- Rear end of a servo motor: carries the rear bearing, encoder and connector lid.
- Datum: seat on the motor tube; z rearward, y up, in mm.
- Tube: 121 bore; M5 screws at (±56.5, ±40.5).
- Bearing 47 × 14 from z = 26, free to slide, with a 5 mm spring of 250 N behind; 170 N radial.
- Encoder, 58 across: coupling seat at z = 63.7, M3 at (±4.5, ±35.5).
- End cover at z = 97: 107 spigot, 6.5 long; M3 at (±33.8, ±46.5).
- Lid, 83 × 56, at y = 71, centred on z = 54.5; M3 at 73.6 × 46.6.
- Phase socket, 17.5 × 13: seat y = 60, x = 14, M3 at z = 20.5 and 46.5. Earth screw M4 at x = -6, z = 50, y = 63.
- Encoder leads kept apart from phase leads.
- In assembly a 26 mandrel on the axis guides it.
- IP65, 100 °C; 5,000 a year.

So many seats on one body, facing three ways, make a die casting the natural choice. The A380 shell is cored from the front, from the rear and, by one slide, from the top. Its walls are mostly 3.5 to 5 mm, with draft on each core.

A 3.8 mm web at z = 45 separates the winding room from the encoder room and backs the spring. The bearing bore is 47.02 mm, so the outer ring can slide under the spring as the motor warms. The web's centre is bored to 26 mm to run on the mandrel.

The box stands on the barrel, with a window down to each room and a partition between them: phases in front, encoder leads behind. The phase socket's and the coupling's screws go into cast bosses, so the walls stay thin. The front spigot has a groove for a 2 mm O-ring, and the cover's bore widens at the mouth to take in a free ring. Boring the bearing seat and turning the spigot from the same side keeps them in line.

The model, in FreeCAD:

```python
"""Rear shield."""

import math

import FreeCAD as App
import Part
from FreeCAD import Vector

STOCK = 0.5  # left on castings for machining
LEAD = 0.5  # lead-in chamfers
M3_TAP = 6.5
TAB_TAP = 9
FRAME = 140
FLANGE_T = 14
REAR_BEARING, REAR_BEARING_X = (20, 47, 14), 236  # 6204, sliding
WAVE_HEIGHT = 5
HOUSING_L = 196
SHIELD_X = FLANGE_T + HOUSING_L
FLAT_W = 51
GROOVE_FLOOR, RIB_CREST, RIB_FROM, RIB_TO, CORNER_FLOOR = 61, 63.5, 35, 46.5, 54.5
REAR_PILOT_D, REAR_PILOT_L = 121, 8
PILOT_PLAY = 0.08
RING_MOUTH = 1.7  # a pilot bore's mouth is so much wider, and takes in the free O-ring
TIE_AT = (56.5, 40.5)
SHAFT_END_X = 261
PLATE_T = 6
BARREL_D, BARREL_L, BARREL_WALL, BARREL_DRAFT = 112, 97, 3.5, 0.6
COVER_SCREW_R, COVER_SCREW_ANGLE, LUG_R = 57.5, 54, 4.7
COVER_PILOT_D = 107
COVER_PILOT_L = 6.5
BOX_L, BOX_W, BOX_Z, BOX_TOP, BOX_R, BOX_WALL = 83, 56, 54.5, 71, 4.7, 3.5
REAR_SEAT_Z = REAR_BEARING_X - SHIELD_X
WEB_Z, WEB_T = REAR_SEAT_Z + REAR_BEARING[2] + WAVE_HEIGHT, 3.8
REAR_HUB_D, NECK_CORE_L = 56, 13
GUIDE_D = 26  # runs on the mandrel that keeps the rotor off the stator's teeth in assembly
PARTITION_Z, BOX_FLOOR = 58, 57  # keeps the encoder's leads from the phases
POWER_WINDOW, SIGNAL_WINDOW = (-0.5, 33.5, 45, 19.5), (4, 76, 30, 22)  # x, z, wide, long
WINDOW_TOP, WINDOW_BOTTOM = 61, 44
EARTH_AT, EARTH_TOP, EARTH_TAP = (-6, 50), 63, 7.5
WINDING_AT, WINDING_SEAT, WINDING_SCREW_GAP, WINDING_BOSS_W = (14, POWER_WINDOW[1]), 60, 26, 7
ENCODER_SHOULDER = 13
COUPLING_T = 0.3
FOOT_HOLES = 9
SHIELD_LEAF = (30.5, 35.5)
COUPLING_SEAT_Z = SHAFT_END_X - SHIELD_X + ENCODER_SHOULDER - COUPLING_T


def polar(radius, angle):
    return radius * math.cos(math.radians(angle)), radius * math.sin(math.radians(angle))


def corners(x, y):
    return [(x, y), (-x, y), (-x, -y), (x, -y)]


def half_section(*contour):
    """The closed half section through (diameter, z) points, to revolve about z."""
    points = [Vector(d / 2, 0, z) for d, z in contour]
    return Part.Face(Part.makePolygon(points + points[:1]))


def core_of(contour):
    """The half section between a contour and the axis."""
    return half_section((0, contour[0][1]), *contour, (0, contour[-1][1]))


def revolved(section):
    return section.revolve(Vector(0, 0, 0), Vector(0, 0, 1), 360)


def arc_points(x, y, radius, start, end):
    """Start, middle and end of an arc about (x, y)."""
    ends = [polar(radius, angle) for angle in (start, (start + end) / 2, end)]
    return [Vector(x + dx, y + dy, 0) for dx, dy in ends]


def closed_wire(pieces):
    """A wire through single points and three-point arcs, with lines across the gaps."""
    edges = []
    for piece, following in zip(pieces, pieces[1:] + pieces[:1]):
        if len(piece) == 3:
            edges.append(Part.Arc(*piece).toShape())
        if (following[0] - piece[-1]).Length > 1e-6:
            edges.append(Part.LineSegment(piece[-1], following[0]).toShape())
    return Part.Wire(edges)


def rounded_outline(points, inset=0.0):
    """A wire through counterclockwise (x, y, corner radius) points, moved inward by the inset."""
    pieces = []
    for before, (x, y, radius), after in zip(points[-1:] + points[:-1], points, points[1:] + points[:1]):
        arrive = math.atan2(y - before[1], x - before[0])
        leave = math.atan2(after[1] - y, after[0] - x)
        turn = math.remainder(leave - arrive, 2 * math.pi)
        side = math.copysign(1, turn)
        inward = Vector(-math.sin(arrive) - math.sin(leave), math.cos(arrive) + math.cos(leave), 0) * (1 / (1 + math.cos(turn)))
        if radius:
            centre = Vector(x, y, 0) + inward * (side * radius)
            start = math.degrees(arrive) - 90 * side
            pieces.append(arc_points(centre.x, centre.y, radius - side * inset, start, start + math.degrees(turn)))
        else:
            pieces.append([Vector(x, y, 0) + inward * inset])
    return closed_wire(pieces)


def rectangle(x, y, length, width, radius=0):
    """(x, y, radius) points of a rectangle about (x, y)."""
    return [(x + dx, y + dy, radius) for dx, dy in corners(length / 2, width / 2)]


def tapered(outline, amount, taper, place):
    """A drafted solid; outline(inset) gives its section's wire."""
    far = outline(abs(amount) * math.tan(math.radians(taper)))
    far.translate(Vector(0, 0, amount))
    solid = Part.makeLoft([outline(0), far], True, True)
    return solid.transformed(place.toMatrix())


def tapered_points(points, amount, taper, place):
    return tapered(lambda inset: rounded_outline(points, inset), amount, taper, place)


def at_z(z):
    return App.Placement(Vector(0, 0, z), App.Rotation())


def box_plane(offset=0.0):
    """The lid's frame: its x runs along z, its y along x and its z along y."""
    return App.Placement(Vector(0, BOX_TOP + offset, BOX_Z), App.Rotation(Vector(1, 1, 1), -120))


def sector(inner, outer, middle, arc, z, amount, taper):
    """A drafted piece of a ring."""
    inset = amount * math.tan(math.radians(taper))
    base = Vector(0, 0, z)
    ring = Part.makeCone(outer, outer - inset, amount, base).cut(Part.makeCone(inner, inner + inset, amount, base))
    wedge = [(0, 0, 0)] + [(*polar(2 * outer, middle + k * arc / 2), 0) for k in (-1, 0, 1)]
    return ring.common(tapered_points(wedge, amount, taper, at_z(z)))


def ring_groove(d, depth, width, z):
    """A groove about z in a shaft's contour, running toward +z."""
    return [(d, z - width / 2), (d - 2 * depth, z - width / 2), (d - 2 * depth, z + width / 2), (d, z + width / 2)]


TIE_SCREWS = corners(*TIE_AT)
COVER_SCREWS = corners(*polar(COVER_SCREW_R, COVER_SCREW_ANGLE))
LID_SCREWS = corners(BOX_L / 2 - BOX_R, BOX_W / 2 - BOX_R)
COUPLING_TABS = corners(FOOT_HOLES / 2, SHIELD_LEAF[1])
WINDING_SCREWS = [(WINDING_AT[1] - BOX_Z + side * WINDING_SCREW_GAP / 2, WINDING_AT[0]) for side in (-1, 1)]


def housing_outline(inset=0.0):
    """(x, y, radius): four raised flats, and two ribs beside each recessed corner."""
    flat, edge, floor, crest = FRAME / 2 - inset, FLAT_W / 2 - inset, GROOVE_FLOOR - inset, RIB_CREST - inset
    start, end = RIB_FROM + inset, RIB_TO - inset
    eighth = [(CORNER_FLOOR - inset / 2, end, 1), (crest, end, 3.5), (crest, start, 1.2), (floor, start, 1), (floor, edge + 0.25, 1.5), (flat, edge, 1.5)]
    quarter = eighth[::-1] + [(y, x, r) for x, y, r in eighth]
    return [(x * c - y * s, x * s + y * c, r) for c, s in ((1, 0), (0, 1), (-1, 0), (0, -1)) for x, y, r in quarter]


PILOT_GROOVE = (1.5, 2.65)  # depth and width for a 2 mm O-ring
REAR_RING_Z = -4
REAR_SPIGOT_D = REAR_PILOT_D - PILOT_PLAY
REAR_SPIGOT = [(REAR_SPIGOT_D - 2 * LEAD, -REAR_PILOT_L), (REAR_SPIGOT_D, LEAD - REAR_PILOT_L), (REAR_SPIGOT_D, 0)]
REAR_SEAT = [(REAR_BEARING[1] + 2 * LEAD, REAR_SEAT_Z - 2), (REAR_BEARING[1] + 0.02, REAR_SEAT_Z - 1), (REAR_BEARING[1] + 0.02, WEB_Z), (GUIDE_D + 2 * LEAD, WEB_Z)]
GUIDE_BORE = [REAR_SEAT[-1], (GUIDE_D, WEB_Z + LEAD), (GUIDE_D, WEB_Z + WEB_T + 0.5)]
COVER_SEAT = [(COVER_PILOT_D + RING_MOUTH, BARREL_L), (COVER_PILOT_D, BARREL_L - 1.8), (COVER_PILOT_D, BARREL_L - COVER_PILOT_L - 0.5)]


def barrel_outline(grow=0.0):
    """The round rear end with its four screw lugs."""
    radius, lug, blend = BARREL_D / 2 + grow, LUG_R + grow, 4 - grow
    reach = radius + blend  # to the centres of the blends
    swing = math.acos((COVER_SCREW_R**2 + reach**2 - (lug + blend) ** 2) / (2 * COVER_SCREW_R * reach))
    spread = math.degrees(math.atan2(reach * math.sin(swing), reach * math.cos(swing) - COVER_SCREW_R))
    swing = math.degrees(swing)
    angles = [COVER_SCREW_ANGLE, 180 - COVER_SCREW_ANGLE, 180 + COVER_SCREW_ANGLE, 360 - COVER_SCREW_ANGLE]
    pieces = []
    for a, following in zip(angles, angles[1:] + [360 + angles[0]]):
        pieces += [
            arc_points(*polar(reach, a - swing), blend, a + 180 - swing, a + 180 - spread),
            arc_points(*polar(COVER_SCREW_R, a), lug, a - spread, a + spread),
            arc_points(*polar(reach, a + swing), blend, a - 180 + spread, a - 180 + swing),
            arc_points(0, 0, radius, a + swing, following - swing),
        ]
    return closed_wire(pieces)


def neck_outline(inset=0.0):
    """Between the pilot and the housing's top flat."""
    x, top, radius, r = (FLAT_W - 7) / 2 - 2, FRAME / 2 - 3 - 2, REAR_PILOT_D / 2 + 1, 2
    y = math.sqrt((radius + r) ** 2 - x**2)
    angle = math.degrees(math.atan2(y, x))
    return closed_wire([
        arc_points(x, top, r - inset, 0, 90),
        arc_points(-x, top, r - inset, 90, 180),
        arc_points(-x, y, r - inset, 180, 360 - angle),
        arc_points(0, 0, radius + inset, 180 - angle, angle),
        arc_points(x, y, r - inset, 180 + angle, 360),
    ])


def coupling_boss_outline(y, inset=0.0):
    radius = 7.4 / 2 - inset
    return closed_wire([
        arc_points(FOOT_HOLES / 2, y, radius, -90, 90),
        arc_points(-FOOT_HOLES / 2, y, radius, 90, 270),
    ])


def box_opening():
    """(x, y, radius): the inside of the box's rim, which passes inside the four screws."""
    x, y = BOX_L / 2 - BOX_WALL, BOX_W / 2 - BOX_WALL
    u, v = (place - 3.3 for place in LID_SCREWS[0])
    quarter = [(x, v, 1.2), (u, v, 3), (u, y, 1.2)]
    return [(sx * a, sy * b, r) for sx, sy in corners(1, 1) for a, b, r in quarter[:: sx * sy]]


def circles_at(shape, z, over=0.0):
    """The circular edges at a height, above a radius."""
    return [e for e in shape.Edges if isinstance(e.Curve, Part.Circle) and abs(e.CenterOfMass.z - z) < 0.01 and e.Curve.Radius > over]


def shield_rooms():
    """The winding room, the encoder room and the box's two chambers."""
    bore, end, hub_z, web_back = BARREL_D - 2 * BARREL_WALL, BARREL_L + STOCK, REAR_SEAT_Z - 2 - STOCK, WEB_Z + WEB_T
    mouth = COVER_SEAT[-1][1]
    flutes = corners(*polar(COVER_SCREW_R - 9, COVER_SCREW_ANGLE))  # thin the wall behind the lugs

    front = revolved(core_of([(bore + 6, -REAR_PILOT_L - STOCK), (bore + 5, 1), (bore + 1.5, 7), (bore - 0.6, WEB_Z)]))
    front = front.cut(revolved(half_section((REAR_HUB_D, hub_z), (REAR_HUB_D + 1.6, WEB_Z), (REAR_BEARING[1] - 2, WEB_Z), (REAR_BEARING[1] - 0.5, hub_z))))
    front = front.makeFillet(1.5, circles_at(front, WEB_Z, REAR_HUB_D / 2))
    front = front.cut(revolved(core_of([(REAR_BEARING[1], WEB_Z - STOCK), (REAR_BEARING[1], WEB_Z)])))
    front = front.fuse(revolved(core_of([(25, WEB_Z - 1), (24.4, web_back)])))
    front = front.fuse(sector(48, bore / 2 + 2.4, 90, 52, 1, NECK_CORE_L - 1, 2.5)).removeSplitter()
    front = front.fuse([Part.makeCone(6.4, 5.9, WEB_Z - 2, Vector(x, y, 2)) for x, y in flutes]).removeSplitter()
    # cores the neck in front of the box
    front = front.fuse(tapered(neck_outline, NECK_CORE_L + STOCK, 2.6, at_z(-STOCK))).removeSplitter()

    rear = revolved(core_of([(bore - 2.2, web_back), (bore, mouth), (COVER_PILOT_D - 1, mouth), (COVER_PILOT_D - 0.6, end)]))
    rear = rear.makeFillet(1.5, circles_at(rear, web_back))
    rear = rear.fuse([Part.makeCone(4.05, 4.48, mouth - web_back, Vector(x, y, web_back)) for x, y in flutes]).removeSplitter()
    for y in (-SHIELD_LEAF[1], SHIELD_LEAF[1]):  # bosses for the encoder's coupling
        rear = rear.cut(tapered(lambda inset: coupling_boss_outline(y, inset), COUPLING_SEAT_Z + STOCK - web_back, 2, at_z(web_back)))

    deep = BOX_TOP - 50
    floor = box_plane(-deep)
    box = tapered_points(box_opening(), -deep - STOCK, 2.2, box_plane(STOCK))
    box = box.cut(Part.makeCylinder(BOX_FLOOR, BARREL_L))
    box = box.cut(tapered_points(rectangle(PARTITION_Z - BOX_Z, 0, 4, BOX_W + 4), deep - 0.5, 2.2, floor))
    earth_l = EARTH_TOP - BOX_TOP + deep
    earth = Part.makeCone(4.8, 4.8 - earth_l * math.tan(math.radians(3.5)), earth_l, Vector(EARTH_AT[1] - BOX_Z, EARTH_AT[0], 0))
    box = box.cut(earth.transformed(floor.toMatrix()))
    # bosses for the winding's socket; the front one runs into the wall
    for (z, x), reach in zip(WINDING_SCREWS, (8, 1)):
        boss = rectangle(z, x, WINDING_BOSS_W + reach, WINDING_BOSS_W + 1, 3)
        box = box.cut(tapered_points(boss, WINDING_SEAT - BOX_TOP + deep, 3, floor))
    for x, z, wide, long in (POWER_WINDOW, SIGNAL_WINDOW):
        window = rectangle(z - BOX_Z, x, long, wide, 3)
        box = box.fuse(tapered_points(window, WINDOW_BOTTOM - WINDOW_TOP, 2, box_plane(WINDOW_TOP - BOX_TOP)))
    return front, rear, box.removeSplitter()


def shield_casting():
    end = BARREL_L + STOCK
    sections = []
    for z, inset in ((-STOCK, 0), (PLATE_T, 0.25)):
        section = rounded_outline(housing_outline(inset))
        section.translate(Vector(0, 0, z))
        sections.append(section)
    casting = Part.makeLoft(sections, True, True)
    casting = casting.fuse(revolved(core_of([(REAR_PILOT_D + 0.8, -REAR_PILOT_L - STOCK), (REAR_PILOT_D + 1.4, 0)])))
    grow = (BARREL_L - PLATE_T) * math.tan(math.radians(BARREL_DRAFT))
    casting = casting.fuse(tapered(lambda inset: barrel_outline(grow - inset), end - PLATE_T, BARREL_DRAFT, at_z(PLATE_T)))
    drop = BOX_TOP - 44
    flare = drop * math.tan(math.radians(1))
    rim = rectangle(0, 0, BOX_L + 2 * flare, BOX_W + 2 * flare, BOX_R + flare)
    casting = casting.fuse(tapered_points(rim, drop + STOCK, 1, box_plane(-drop)))
    # the housing's top flat runs on to the box
    flat = rectangle((PLATE_T - BOX_Z - BOX_L / 2) / 2 + 0.5, 0, BOX_Z - BOX_L / 2 - PLATE_T + 5, FLAT_W)
    casting = casting.fuse(tapered_points(flat, FRAME / 2 - 0.3 - BOX_TOP + drop, 1, box_plane(-drop))).removeSplitter()
    for room in shield_rooms():
        casting = casting.cut(room)
    return casting.cut([Part.makeCone(2.65, 3, PLATE_T + STOCK, Vector(x, y, -STOCK)) for x, y in TIE_SCREWS])


shield = shield_casting()
shield = shield.cut(revolved(half_section((100, -REAR_PILOT_L), *REAR_SPIGOT[:2], *ring_groove(REAR_SPIGOT_D, *PILOT_GROOVE, REAR_RING_Z), REAR_SPIGOT[2], (2 * FRAME, 0), (2 * FRAME, -10), (100, -10))))
shield = shield.cut(revolved(core_of([(REAR_HUB_D + 4, REAR_SEAT_Z - 4), (REAR_HUB_D + 4, REAR_SEAT_Z - 2), *REAR_SEAT[:-1], *GUIDE_BORE])))
shield = shield.cut(Part.makeBox(2 * FRAME, 2 * FRAME, 10, Vector(-FRAME, -FRAME, BARREL_L)))
shield = shield.cut(revolved(core_of(COVER_SEAT)))
shield = shield.cut(Part.makeBox(2 * FRAME, 10, 2 * FRAME, Vector(-FRAME, BOX_TOP, -FRAME)))
shield = shield.cut([Part.makeCylinder(1.5, M3_TAP, Vector(x, y, BARREL_L - M3_TAP)) for x, y in COVER_SCREWS])
shield = shield.cut(Part.makeCylinder(SHIELD_LEAF[1] + 6, 2 * STOCK, Vector(0, 0, COUPLING_SEAT_Z)))
shield = shield.cut([Part.makeCylinder(1.5, TAB_TAP, Vector(x, y, COUPLING_SEAT_Z - TAB_TAP)) for x, y in COUPLING_TABS])
for seat, screws in ((BOX_TOP, LID_SCREWS), (WINDING_SEAT, WINDING_SCREWS)):
    shield = shield.cut([Part.makeCylinder(1.5, M3_TAP, Vector(x, seat - M3_TAP, BOX_Z + z), Vector(0, 1, 0)) for z, x in screws])
shield = shield.cut(Part.makeCylinder(2, EARTH_TAP, Vector(EARTH_AT[0], EARTH_TOP - EARTH_TAP, EARTH_AT[1]), Vector(0, 1, 0)))  # M4

result = shield.removeSplitter()
Part.show(result)
```
